Two pipe connections are needed on the front wall of a cooling-water tank, which is welded from 2 mm stainless sheet; each sits over a 24.5 mm hole. The lower one, 45 mm above the tank's underside, takes a hose elbow with a G3/4 thread 14 mm long, through which a pump draws 20 l/min, and the upper one, at 245 mm, takes a sight glass with a G3/4 thread 10 mm long. Both fittings have hexagons of 32 mm across flats and are tightened with a spanner, the water stands about 200 mm above the lower connection, and the yearly need is 80 pieces.

A G3/4 thread has a pitch of 1.8 mm, so the 2 mm tank wall would hold hardly more than one turn. The thread therefore gets a ring of its own, welded to the outside of the wall.

The ring is 17 mm long and tapped right through. The elbow's 14 mm thread goes in fully and still ends 3 mm short of the wall; the sight glass needs only 10 mm, so one piece serves both places.

Water 200 mm deep presses with only 0.02 bar. The spanner and the weld decide the outside diameter instead: 34 mm leaves 3.8 mm of metal round the 26.4 mm thread.

It is turned from 304 bar, then drilled and tapped in soft jaws. The same steel as the tank's welds to it directly and needs no paint in the water; both are passivated together after welding.

The part in OpenSCAD (millimetres):

```openscad
// Tank socket.

$fn = 96;

eps = 0.01;

G34 = [26.44, 1.814, 24.5];
TANK_SOCKET = [34, 17];

// A plain ring; its bore shows the thread at its full diameter.
module make_ring(bore, d, high) {
    difference() {
        cylinder(d = d, h = high);
        translate([0, 0, -eps])
            cylinder(d = bore, h = high + 2 * eps);
    }
}

make_ring(G34[0], TANK_SOCKET[0], TANK_SOCKET[1]);
```
